- Grips the leads where they pass from a drone's arm into its folding hinge, so that pulling and twisting at the hinge do not reach the motor's joints.
- Four per aircraft: 240,000 a year.
- Pocket in the arm: 3.8 mm across the leads, 2.4 mm along them. Its roof is 8.3 mm above the arm's underside, and a cover closes it below at 2.2 mm.
- Leads: three of 0.8 mm, stacked upright on the pocket's middle line at heights 5.05, 5.85 and 6.65 mm. Above them runs either one more 0.8 mm lead or three of 0.4 mm, up to 8.25 mm.
- The leads are already in place when this part goes in from below.
- The hinge swings up to 124°, some 2,000 times; 0 to 40 °C.

Gripping mixed leads without cutting their insulation calls for a soft material that keeps its spring, so the part is pressed in silicone.

It is a plain block, 4.2 mm wide for a 3.8 mm pocket. The pocket squeezes it by 0.4 mm, and that squeeze shuts it on the leads. Along the leads it is 2.4 mm, the pocket's length, and it fills the height from cover to roof at 6.1 mm.

A slit 0.6 mm wide runs from height 4.6 mm up through the top. The block can therefore be pushed up over leads that already lie in the arm. Once squeezed, the slit would close to about 0.2 mm, so it bears on all the leads from both sides and pinches even the 0.4 mm ones by 0.2 mm. A slit 0.8 mm wide would close only to about 0.4 mm and barely touch the three thin leads, and a pull at the hinge would reach their joints. The soft block still spreads over the 0.8 mm leads as it is pushed up. The slit runs straight through, and the mould opens along it.

The model, in build123d:

```python
"""Wire grommet."""

import math
from build123d import *

BARREL_ROOF = 8.3
WIRE_COVER = (1.2, 2.2)
GROMMET = (1.9, 8.4, 10.8)  # the pocket in the arm: half width, from y, to y, counted outward from the hinge
SLOT_FLOOR = 4.6


def oblong(x0, x1, y0, y1, radius=0):
    (x0, x1), (y0, y1) = sorted((x0, x1)), sorted((y0, y1))
    return [(x0, y0, radius), (x1, y0, radius), (x1, y1, radius), (x0, y1, radius)]


def outline(corners, z=0, inset=0, lean=0):
    """A wire through corners (x, y, radius), anticlockwise, set in by inset, at height z + lean y."""
    points = [Vector(x, y) for x, y, _ in corners]
    ways = [(b - a).normalized() for a, b in zip(points, points[1:] + points[:1])]
    bends = []
    for k, (_, _, radius) in enumerate(corners):
        a, b = ways[k - 1], ways[k]
        turn = math.atan2(a.cross(b).Z, a.dot(b))
        inward = Vector(-a.Y - b.Y, a.X + b.X).normalized()
        tip = points[k] + inward * inset / math.cos(turn / 2)
        r = radius and max(radius - inset * math.copysign(1, turn), 0.2)
        reach, rise = r * abs(math.tan(turn / 2)), math.copysign(r / math.cos(turn / 2) - r, turn)
        bends.append([Vector(p.X, p.Y, z + lean * p.Y) for p in (tip - a * reach, tip + inward * rise, tip + b * reach)])
    edges = []
    for corner, bend, following in zip(corners, bends, bends[1:] + bends[:1]):
        if corner[2]:
            edges.append(Edge.make_three_point_arc(*bend))
        edges.append(Edge.make_line(bend[2], following[0]))
    return Wire(edges)


def prism(corners, z0, z1, inset=0, plane=Plane.XY):
    return Solid.extrude(Face(plane * outline(corners, z0, inset)), plane.z_dir * (z1 - z0))


def block(x0, x1, y0, y1, z0, z1):
    return prism(oblong(x0, x1, y0, y1), z0, z1)


half, front, back = GROMMET
with BuildPart() as grommet:
    add(block(-half - 0.2, half + 0.2, front, back, WIRE_COVER[1], BARREL_ROOF))
    add(block(-0.3, 0.3, front, back, SLOT_FLOOR, BARREL_ROOF), mode=Mode.SUBTRACT)  # squeezed, the slit is narrower than the thinnest lead

result = grommet.part
```
